Once per turn, at 60 turns a minute anticlockwise seen from above, this part lifts a spring-loaded hammer by 12 mm and lets it fall freely. It sits on an 11.9 mm stem and turns in a greased bronze sleeve of 19 mm bore. The hammer hangs on a hardened 4 mm pin that points inward to 7.6 mm from the axis; from the part's underside, the pin's lower side must go from 6 mm up to 18 mm. The spring presses with 21 N at the bottom and 35 N at the top. The pin must never land on the part when the hammer strikes, and the motor gives 0.6 N m. The probe needs a single piece, and one probe is built a year.

A ring with a helical top does the lifting, and a sheer step lets the pin drop. The ring is 18.9 mm outside, with 0.1 mm of play in the sleeve, 12 mm in the bore and 18 mm high.

The low land lies at 4 mm, 2 mm under the fallen pin, so the blow never reaches the cam. It covers 50°. The round pin first slides over the step's edge for about 14° of turn and sinks 1.6 mm, which costs the blow about a seventh of its energy. The free fall through the other 10.4 mm takes about 9 ms, or 3° of turn, so the pin is down after about 17°, long before the ramp returns. The ramp climbs 14 mm over 270°, which is 19° where the pin runs, and a 40° top land follows.

The pin touches less than 2 mm of the track's width. At 35 N that makes 600 to 700 MPa of contact pressure, so the part is case-hardening steel 16MnCr5 with a hardened track. It is turned as a ring, then the ramp is milled and the top and outside are ground.

An M3 set screw locks it to the stem, under a high part of the ramp.

The part in build123d (millimetres):

```python
"""Hammer cam. A ring with a helical ramp; the hammer's pin climbs it, crosses the top land and drops off at +x."""

from collections import namedtuple
from build123d import *

PITCH = {2.5: 0.45, 3: 0.5, 4: 0.7, 5: 0.8, 6: 1.0}
LIFT = 12
CAM_D = 18.9
CAM_BASE = 4
STEM_D = 12
CAM_RAMP, CAM_LOW = 270, 50  # degrees of the helical ramp and of the low land before it; the ramp climbs at 19 degrees
OVERRUN = 2  # stays under the hammer's pin at the blow, so that the cam doesn't take it
CAM_H = CAM_BASE + OVERRUN + LIFT
FRONT = (0, -1, 0)
ON = (Align.CENTER, Align.CENTER, Align.MIN)
Holes = namedtuple("Holes", "kind d depth way spots sink fine", defaults=[0, 0])  # kind: through, flat, blind, pointed, tap, tap through, ream, ream through; sink: diameter of a countersink; fine: pitch of a fine thread


def pitch_of(holes):
    return holes.fine or PITCH[holes.d]


def pilot_of(holes):
    """Diameter and depth of the drill that goes before a tap or reamer."""
    if holes.kind.startswith("tap"):
        return round(holes.d - pitch_of(holes), 2), holes.depth + 3 * pitch_of(holes)
    return round(holes.d - 0.2, 1), holes.depth + 1


def drill(*tables):
    """Cuts tables of holes into the part that is being built."""
    for holes in tables:
        with Locations(*[Plane(spot, z_dir=holes.way) for spot in holes.spots]):
            Cylinder(holes.d / 2, holes.depth, align=ON, mode=Mode.SUBTRACT)
            if holes.kind in ("tap", "ream"):
                d, depth = pilot_of(holes)
                Cylinder(d / 2, depth, align=ON, mode=Mode.SUBTRACT)
            if holes.sink:
                Cone(holes.sink / 2, 0, holes.sink / 2, align=ON, mode=Mode.SUBTRACT)
            if holes.kind == "pointed":
                with Locations((0, 0, holes.depth)):
                    Cone(holes.d / 2, 0, 0.3 * holes.d, align=ON, mode=Mode.SUBTRACT)


def sleeve(outer, bore, length, z=0):
    with BuildPart() as ring:
        with BuildSketch(Plane.XY.offset(z)):
            Circle(outer / 2)
            Circle(bore / 2, mode=Mode.SUBTRACT)
        extrude(amount=length)
    return ring.part


CAM_HOLES = [Holes("tap through", 3, (CAM_D - STEM_D) / 2 + 1, FRONT, [(0, CAM_D / 2, CAM_BASE)])]

rise, inner, outer = CAM_H - CAM_BASE, STEM_D / 2 - 1, CAM_D / 2 + 1
with BuildSketch(Plane.XZ.rotated((0, 0, -CAM_LOW))) as cut:
    with Locations((inner, CAM_BASE)):
        Rectangle(outer - inner, CAM_H, align=Align.MIN)
ramp = Rot(0, 0, -CAM_LOW) * Helix(rise * 360 / CAM_RAMP, rise, inner, (0, 0, CAM_BASE), lefthand=True)
with BuildPart() as cam:
    add(sleeve(CAM_D, STEM_D, CAM_H))
    revolve(cut.sketch, Axis.Z, CAM_LOW, mode=Mode.SUBTRACT)
    sweep(cut.sketch, ramp, is_frenet=True, mode=Mode.SUBTRACT)
    drill(*CAM_HOLES)

result = cam.part
```
